- Holds the outer ring of a servo motor's front bearing against its shoulder, so that the shaft cannot shift endways.
- Bearing: 47 mm outside. Its outer ring is solid from about 39.5 mm outward; the seal lies inside that. The ring stands 0.2 mm proud of the housing's face.
- Four M3 threads in that face, on a radius of 28 mm, every 90°.
- A shaft collar of 26 mm turns in the middle.
- Load: 196 N endways from the machine, pushing the ring onto this piece. The ring must not work loose.
- Behind the bearing there are 5 mm to the winding, screw heads included, out to a radius of 34 mm.
- Dry inside the motor, hot. 20,000 a year.

The ring stands 0.2 mm proud, so a flat plate can be its own spring: the screws pull it down outside the bearing and it stays loaded. I stamp it from galvanised strip 1.5 mm thick, which leaves room for low screw heads in front of the winding.

The hole is 42 mm. The plate therefore overlaps the outer ring by 2.5 mm all round and touches neither seal nor collar. The screws sit 4.5 mm outside the bearing's rim, a short lever that makes the plate stiff. I estimate 450 N or more of clamp at 0.2 mm, against the 196 N load; a press test should confirm it.

The outside is a plain 64 mm circle, which leaves 2.3 mm of metal beyond each 3.4 mm screw hole. With no bends or lugs, it can go in either way up.

The part in CadQuery (millimetres):

```python
"""Bearing retainer."""

import cadquery as cq

CLEAR = {2.5: 2.9, 3: 3.4, 4: 4.5}  # clearance holes by thread
RETAINER_OD = 64
RETAINER_ID = 42
RETAINER_T = 1.5
RETAINER_SCREW_R = 28

result = (
    cq.Workplane("XY")
    .circle(RETAINER_OD / 2)
    .circle(RETAINER_ID / 2)
    .polarArray(RETAINER_SCREW_R, 45, 360, 4)
    .circle(CLEAR[3] / 2)
    .extrude(RETAINER_T)
)
```
